- Job: line the hollow centre of a robot's main joint, so that cables pass through and the gear grease stays out.
- Datum: the reducer's output face. Depths run into the joint.
- Output: bore Ø138, with four M6 threads, 12 deep, on Ø154. The part turns with it.
- Input gear: bore Ø123, from 96 to 179 deep, turning at up to about 550 rpm round the tube.
- Housing: a 120 × 140 × 10 lip seal from 181 to 191 deep, then a Ø124 hole to 202.
- Beyond the output face there is a room of Ø174, 15 deep, screw heads included.
- A cable bundle 60 mm thick must twist freely inside.
- The joint turns at up to 15 rpm. Grease is on the outside, and the joint must also seal at the output bore.
- 180 a year.

The seal and the gear set the outside. At Ø120 the tube clears the turning gear by 1.5 mm all round. A Ø112 bore leaves a 4 mm wall and 26 mm on each side of the bundle.

I turn it from thick C45 tube. The lip would wear a groove in soft steel, so its track is induction-hardened. Track and Ø137.96 pilot are ground in one holding, so that the lip runs true.

The tube ends 193 mm deep, 2 mm past the seal and inside the housing. It enters the seal against the lip, and a 1 mm chamfer, down to Ø118 at 45°, could fold or cut it: a 120 mm seal wants a slope of 30° at most, from about Ø114.5. So the tube's end is a polished cone that widens from Ø114 to Ø120 in 5.5 mm, at 29°. That leaves 1 mm of wall at the nose. The lip lies on the grease side of its seal, about 183 mm deep, and the full Ø120 goes on to 186.5. A groove of Ø134 in the pilot takes a 2.5 mm O-ring. The gap to the Ø138 bore is 2 mm, so the cord is squeezed by a fifth.

The 8 mm flange and 6 mm screw heads take 14 of the 15 mm of room. Two M6 jacking threads push the flange off when the O-ring sticks.

CAD program (OpenSCAD, mm):

```openscad
// Cable tube. The output face, the brief's datum, lies at z = 90; z points out of the joint, so depths run toward -z.

$fn = 192;
eps = 0.01;

LEAD_IN = 1;
PILOT_PLAY = 0.04;
M6 = 6;
M6_CLEAR = 6.6;

// the reducer's output face and bore
FACE = 90;
BORE = 138;

TUBE_CIRCLE = 154;
HOUSING_DEEP = 104;
TUBE_OD = 120;
TUBE_ID = 112;
TUBE_NOSE = [114, 5.5];  // the cone that opens the seal's lip, 29 degrees: diameter at the tube's end, length
TUBE_FLANGE = [168, 8];
TUBE_GROOVE = [134, FACE - 7, FACE - 3.4];  // a 2.5 cord, squeezed by a fifth

low = 1 - HOUSING_DEEP;
high = FACE + TUBE_FLANGE[1];

// The half section's corners (radius, z): up the outside, down the inside.
corners = [
    [TUBE_NOSE[0] / 2, low],
    [TUBE_OD / 2, low + TUBE_NOSE[1]],
    [TUBE_OD / 2, FACE - 10],
    [(BORE - PILOT_PLAY) / 2, FACE - 10],
    [(BORE - PILOT_PLAY) / 2, FACE],
    [TUBE_FLANGE[0] / 2, FACE],
    [TUBE_FLANGE[0] / 2, high],
    [TUBE_ID / 2, high],
    [TUBE_ID / 2, low]
];

// One corner, chamfered if it is an outer one; a and b lead to its neighbours.
// The chamfer takes at most a third of either edge.
function corner(p, a, b, chamfer) =
    let (size = min(chamfer, norm(a) / 3, norm(b) / 3))
    cross(a, b) < 0
        ? [p + size * a / norm(a), p + size * b / norm(b)]
        : [p];

// The counterclockwise outline with its outer corners chamfered.
function section(points, chamfer) =
    let (n = len(points))
    [for (i = [0 : n - 1])
        let (p = points[i],
             before = points[(i + n - 1) % n],
             after = points[(i + 1) % n])
        each corner(p, before - p, after - p, chamfer)];

// Holes through the flange, on the bolt circle.
module flange_holes(d, count, first = 0) {
    for (k = [0 : count - 1])
        rotate([0, 0, first + 360 * k / count])
            translate([TUBE_CIRCLE / 2, 0, FACE - eps])
                cylinder(d = d, h = TUBE_FLANGE[1] + 2 * eps);
}

module tube() {
    rotate_extrude()
        difference() {
            polygon(section(corners, LEAD_IN));
            translate([TUBE_GROOVE[0] / 2, TUBE_GROOVE[1]])
                square([TUBE_GROOVE[0] / 2, TUBE_GROOVE[2] - TUBE_GROOVE[1]]);
        }
}

difference() {
    tube();
    flange_holes(M6_CLEAR, 4, 45);  // flange
    flange_holes(M6, 2);  // jacking: tapped, drawn at the major diameter
}
```
